The plate joins the cross-slide of an engraving mill to its vertical axis. Points are (y,z) from the spindle's centre line and the bench; +y is to the operator's left.

Rear face: two bushing blocks, 82 wide and 36 high, centred at z 263 and 343, tapped M4 at y ±26, z ±14 from centre; the upper takes 4 mm dowels at (±35,357). M4 screws of the drive nut arrive at (36,288) and (36,318), M3 screws of a cable arm at (±14,372).

Front face: a screw housing, tapped M4 at (±8,317.5) and (±8,344.5); above z 353.5 its motor, 42 to 42.3 mm square with its corners cut by 5 mm, centred 21 mm off the face; shaft holders, tapped M4 at y ±29.5 and ±42.5, z 212.5 and 372.5, dowelled at y −36; a sensor on M3 screws at (53.5,302) and (72.5,302).

A slide passes 1.5 mm in front. Room: y ±82, z 203 to 385, less a flat cable that hangs beside the plate at y −53 to −71. The cutter, 60 mm ahead at z 132, pushes with 20 N. 300 yearly.

Parts crowd both faces, so the plate has to hide its screws. It is 9.53 mm 6061-T6, laser-cut to outline, with the holes milled from both sides.

The slide passes 1.5 mm in front, so the heads of the bushing blocks' screws are sunk 4.5 mm into the front face. The upper block covers two of the housing's screws from behind, and those heads are sunk into the rear face the same way.

Dowels are pressed into 3.98 mm holes and locate one block and one side of the shaft holders. The other side can then settle to its shaft. A 0.5 mm relief behind the motor accepts a 42.3 mm body, which would otherwise bear on the plate and tilt the housing.

The plate is 98 mm wide, with one ear to y 76 for the sensor. Its lower edge is at z 208.5. The drive nut, the arm and the sensor are screwed into threads in the plate.

The part in build123d (millimetres):

```python
"""Carriage plate. Its rear face is x = 0; y and z are the product's."""

from build123d import *

PLATE_T = 9.53
CLEAR = {3: 3.4, 4: 4.5, 5: 5.5}
CBORE_D, CBORE_H = 8, 4.5  # for M4 cap screws
DOWEL_SEAT = 3.98
FRONT = (-1, 0, 0)
REAR = (1, 0, 0)
UP = (0, 0, 1)
BOTH = (-1, 1)
BLOCK = 36
BLOCK_HOLES = (14, 26)
BLOCK_DOWELS = (14, 35)
NEMA = 42
NUT_T = 12
NUT_SCREW_Y = 15
SENSOR_PITCH = 19
X_SHAFT_X = -150
X_SHAFT_Z = (263, 343)
X_SCREW_Z = sum(X_SHAFT_Z) / 2
CARRIAGE_X = X_SHAFT_X - BLOCK / 2
X_NUT_Y = 30
Z_SHAFT_Y = 36
FACE_X = CARRIAGE_X - PLATE_T
CARRIAGE_Z, CARRIAGE_Y = (208.5, 376.5), (-49, 76)
HOLDER_T = 8
HOLDER_PITCH = 13
HOLDER_Z = (CARRIAGE_Z[0] + HOLDER_T / 2, CARRIAGE_Z[1] - HOLDER_T / 2)
Z_MOTOR_Z = 353.5
RELIEF_DEEP, RELIEF_Z, RELIEF_R = 0.5, Z_MOTOR_Z - 1, 4  # the carriage plate is relieved behind the Z motor, a NEMA 17 body of up to 42.3
Z_HOUSING_HOLES = [(y, s) for y in (-8, 8) for s in (9, 36)]
CARRIER_Z = 296
Z_SENSOR_Y = 63
Z_SENSOR_Z = CARRIER_Z + 6
ARM_HOLES = [(s * 14, 372) for s in BOTH]


def at(point, normal=UP):
    """A place whose z axis points out of the work along normal."""
    return Location(Plane(point, z_dir=normal))


def on(normal, points):
    return Locations(*[at(p, normal) for p in points])


def drill(d, depth):
    Cylinder(d / 2, depth, align=(Align.CENTER, Align.CENTER, Align.MAX), mode=Mode.SUBTRACT)


def counterbore(depth, head=CBORE_H):
    """For an M4 cap screw."""
    drill(CLEAR[4], depth)
    drill(CBORE_D, head)


def outline(corners, plane=Plane.XY):
    """A sketch through corners (x, y) or (x, y, radius)."""
    turn = sum(a[0] * b[1] - a[1] * b[0] for a, b in zip(corners, corners[1:] + corners[:1]))
    with BuildSketch(plane) as sketch:
        Polygon(*[c[:2] for c in corners[:: 1 if turn > 0 else -1]], align=None)
        for x, y, radius in (c for c in corners if len(c) > 2):
            fillet(sketch.vertices().sort_by_distance((x, y, 0))[0], radius)
    return sketch.sketch


Z_SENSOR = Location(Plane((FACE_X, Z_SENSOR_Y, Z_SENSOR_Z), x_dir=UP, z_dir=FRONT))


def spot(place, x=0, y=0, z=0):
    """A point of a place, in the product's frame."""
    return tuple((place * Pos(x, y, z)).position)


def sensor_holes(place, z=0):
    return [spot(place, 0, s * SENSOR_PITCH / 2, z) for s in BOTH]


X_BLOCK_SCREWS = [(a * BLOCK_HOLES[1], z + b * BLOCK_HOLES[0]) for z in X_SHAFT_Z for a in BOTH for b in BOTH]
HOLDERS = [(s * Z_SHAFT_Y, z) for s in BOTH for z in HOLDER_Z]
CARRIAGE_DOWELS = [(s * BLOCK_DOWELS[1], X_SHAFT_Z[1] + BLOCK_DOWELS[0]) for s in BOTH] + HOLDERS[:2]
X_NUT_SCREWS = [(X_NUT_Y + NUT_T / 2, X_SCREW_Z + s * NUT_SCREW_Y) for s in BOTH]
HOLDER_SCREWS = [(y + s * HOLDER_PITCH / 2, z) for y, z in HOLDERS for s in BOTH]


def carriage_outline():
    (right, left), (low, high) = CARRIAGE_Y, CARRIAGE_Z
    return outline([(right, low, 2), (-right, low, 2), (-right, low + 55, 5), (left, low + 75, 5), (left, high - 55, 5), (-right, high - 35, 5),
                    (-right, high, 2), (right, high, 2)], Plane.YZ)


half, high = NEMA / 2, CARRIAGE_Z[1]
with BuildPart() as plate:
    extrude(carriage_outline(), -PLATE_T)
    extrude(outline([(-half, high), (-half, RELIEF_Z, RELIEF_R), (half, RELIEF_Z, RELIEF_R), (half, high)], Plane.YZ.offset(-PLATE_T)), RELIEF_DEEP, mode=Mode.SUBTRACT)
    with on(FRONT, [(-PLATE_T, y, z) for y, z in X_BLOCK_SCREWS]):
        counterbore(PLATE_T)
    with on(REAR, [(0, y, Z_MOTOR_Z - s) for y, s in Z_HOUSING_HOLES]):
        counterbore(PLATE_T)
    with on(REAR, [(0, y, z) for y, z in HOLDER_SCREWS]):
        drill(CLEAR[4], PLATE_T)
    with on(REAR, [(0, y, z) for y, z in X_NUT_SCREWS]):
        drill(4, PLATE_T)
    with on(REAR, [(0, y, z) for y, z in CARRIAGE_DOWELS]):
        drill(DOWEL_SEAT, PLATE_T)
    with on(REAR, [(0, y, z) for y, z in ARM_HOLES + [p[1:] for p in sensor_holes(Z_SENSOR)]]):
        drill(3, PLATE_T)

result = plate.part
```
